The debris bag of a pool robot is tied round a chimney by a 3 mm drawcord. The cord runs in a channel in the bag's jersey hem, and that channel is open underneath. Design the piece that closes it.

From the chimney's axis, the neck of the hem lies at 78 mm radius, the channel with its rounded mouth reaches to 85.6 mm, and the hem then runs level to 89 mm before it turns up. The cord's two tails must come out downward at 81.6 mm radius, at 195 and 202 degrees. To fit the bag, the neck must stretch from 156 mm to 164 mm across, over the chimney's lip. The cord takes the bag's pull; your piece only keeps the cord in. It stays in chlorinated water. Quantity: 20,000 a year.

This piece has to stretch 5% with the neck, so it is the same kind of 0.5 mm polyester jersey as the hem. A woven cloth would hold the neck tight at the lip.

It is a flat ring, 156 mm inside and 178 mm outside. The inner edge follows the neck. The outer edge uses all of the level part, which leaves 3.4 mm beyond the channel for the outer seam.

Two 4 mm buttonholes let the 3 mm tails out. At 7 degrees apart their centres are 10 mm from each other, so 6 mm of cloth stays between them. Toward the neck only 1.6 mm is left, so the inner seam must run close to the edge there.

Being flat, the ring is cut complete with its holes in one stroke of a steel-rule die.

The model, in build123d:

```python
"""Bag facing. A flat ring of the same jersey, sewn on along both its edges, closes the cord's tunnel; the tails leave by two buttonholes."""

from math import cos, radians, sin
from build123d import *

STANDING = (Align.CENTER, Align.CENTER, Align.MIN)
CHIMNEY_R = 78
CLOTH = 0.5
BAG_R = 101
HEM_ROUND = 12
CORD_ANGLES = (202, 195)
CORD_HOLES, CORD_HOLE_D = [(CHIMNEY_R + 3.6, angle) for angle in CORD_ANGLES], 4


def polar(r, angle):
    return r * cos(radians(angle)), r * sin(radians(angle))


def make_ring(bore_d, outside_d, height):
    with BuildPart() as ring:
        Cylinder(outside_d / 2, height, align=STANDING)
        if bore_d:
            Hole(bore_d / 2)
    return ring.part


with BuildPart() as facing:
    add(make_ring(2 * CHIMNEY_R, 2 * (BAG_R - HEM_ROUND), CLOTH))
    with Locations(*[polar(*at) for at in CORD_HOLES]):
        Hole(CORD_HOLE_D / 2)

result = facing.part
```
